- Carries a holding brake's friction disc on a motor shaft: it passes the torque and lets the disc slide.
- Datum: a 28 mm shaft shoulder and the axis.
- Shaft 21.97 mm; a circlip sits 13.2 from the shoulder.
- Key 6 × 6 × 12, centred 6.5 from the shoulder, its top 13.5 from the axis.
- The disc has a square hole, about 30.2 across flats with 5 mm corner radii. It begins 6.8 from the shoulder and runs past the circlip.
- The disc slides 0.2 mm each time the brake opens.
- Torque up to 11.5 N m, at standstill.
- The closed brake is slid over the hub blind, from the circlip's end.
- Dry, about 100 °C; 20,000 a year.

A square outside and a keyed bore would need milling and broaching from bar; pressed and sintered steel gives both in one stroke, and only the bore is ground, to 22 mm.

The hub is 30 mm across flats, about 0.2 mm inside the disc's hole, and 13 mm long, so 0.2 mm of play remains at the circlip. The keyway reaches 13.8 mm from the axis. Under a flat it would leave 1.2 mm of metal, so I turn the square until the keyway points at a corner, where 3.1 mm is left.

At 11.5 N m the key pushes with 11.5 / 0.011 = 1,045 N on a flank 2.5 high and 6 mm long between its round ends, or 70 MPa, which sintered steel carries.

Both ends are bevelled by 0.8 mm to find the disc's hole blind. Each bevel stops at a 0.2 mm land, which spares the punch a feather edge.

The model, in FreeCAD:

```python
"""Brake hub."""

import FreeCAD as App
import Part
from FreeCAD import Vector

LEAD_IN = 0.5
HUB_SEAT_D = 22
HUB_KEY = (6, 6, 12)
HUB_KEYWAY_TOP = 13.8
HUB_W = 30
HUB_R = 5
HUB_LEAD_IN = 0.8
HUB_LAND = 0.2
HUB_L = 13


def rounded_square(w, r, z):
    """A square wire standing on its corner, at height z."""
    flat = w / 2 - r
    mid = flat + r * 0.5 ** 0.5
    edges = []
    for i in range(4):
        turn = App.Rotation(Vector(0, 0, 1), 45 + 90 * i)
        a, b, c, d = [
            turn.multVec(Vector(x, y, z))
            for x, y in ((w / 2, -flat), (w / 2, flat), (mid, mid), (flat, w / 2))
        ]
        edges.append(Part.LineSegment(a, b).toShape())
        edges.append(Part.Arc(b, c, d).toShape())
    return Part.Wire(edges)


def hub_bore(d):
    bore = Part.makeCylinder(d / 2, HUB_L)
    keyway = Part.makeBox(HUB_KEYWAY_TOP, HUB_KEY[0], HUB_L, Vector(0, -HUB_KEY[0] / 2, 0))
    return bore.fuse(keyway).removeSplitter()


def brake_hub_blank():
    """Both ends lead into the friction disc and onto the shaft; each bevel ends in a land, which spares the punch a feather edge."""
    square = Part.Face(rounded_square(HUB_W, HUB_R, HUB_LEAD_IN)).extrude(Vector(0, 0, HUB_L - 2 * HUB_LEAD_IN))

    wide = (HUB_W - 2 * HUB_LAND, HUB_R - HUB_LAND)
    narrow = (wide[0] - 2 * HUB_LEAD_IN, wide[1] - HUB_LEAD_IN)
    front = Part.makeLoft([rounded_square(*narrow, 0), rounded_square(*wide, HUB_LEAD_IN)], True, True)
    back = Part.makeLoft([rounded_square(*wide, HUB_L - HUB_LEAD_IN), rounded_square(*narrow, HUB_L)], True, True)
    square = square.fuse([front, back]).removeSplitter()

    r = HUB_SEAT_D / 2 + HUB_LAND
    return square.cut([
        Part.makeCone(r + LEAD_IN, r, LEAD_IN),
        Part.makeCone(r, r + LEAD_IN, LEAD_IN, Vector(0, 0, HUB_L - LEAD_IN)),
    ])


hub = brake_hub_blank().cut(hub_bore(HUB_SEAT_D))

result = hub.removeSplitter()
Part.show(result)
```
